In a laser cutter, sheets lie on upright slats that the beam slowly burns away. Operators must change them in minutes, without tools. This part holds one end of eleven slats on a grate's side tube.

- Slats: steel, 3.04 mm thick, 200 mm apart. The pitch must continue into a second such part, end to end.
- Each slat's end rests on this part, 6 mm above the side tube. The slat's tips stand 34 mm above the tube, and nothing else may touch the sheet.
- Side tube: 50.8 mm wide, flat on top, steel.
- The slats must stay upright while the grate starts and stops, but lift straight out even when warped or covered with slag.
- Load: under 50 N a slat end.
- Heat, sparks and slag.
- 240 a year.

Loose slats need only a comb: an upright strip with open slots, cut in one pass from 3 mm S235 sheet and welded on edge to the tube. With 240 a year and eleven slots each, flat cutting costs far less than sawing or milling slots.

The slots are 3.44 mm wide, 0.4 mm more than a slat, so a slightly warped slat still lifts out. They are 16 mm deep, which limits the tilt to about 1.4°. Below them a 6 mm web keeps the comb in one piece and carries the slats at the required height.

At 22 mm high the comb ends 12 mm below the slats' tips, clear of the sheet. The length is 2200 mm, with 100 mm from the last slot to each end, so two combs set end to end keep the 200 mm pitch. Each also fits a standard 2.5 m sheet.

The part in FreeCAD (millimetres):

```python
"""Slat holder. Two stand on each side of a grate; its own y points up."""

import FreeCAD as App
import Part
from FreeCAD import Vector

GUSSET = 3.04


def row(pitch, count):
    """Evenly spaced places about zero."""
    return [pitch * (k - (count - 1) / 2) for k in range(count)]


SLAT_PITCH = 200
SLATS = 22
SLAT_T = 3.04
COMB_H = 22
COMB_WEB = 6

length = SLAT_PITCH * SLATS / 2
slot_w = SLAT_T + 0.4

comb = Part.makeBox(length, COMB_H, GUSSET, Vector(-length / 2, 0, 0))
slots = [
    Part.makeBox(slot_w, COMB_H, GUSSET, Vector(x - slot_w / 2, COMB_WEB, 0))
    for x in row(SLAT_PITCH, SLATS // 2)
]

result = comb.cut(slots)
Part.show(result)
```
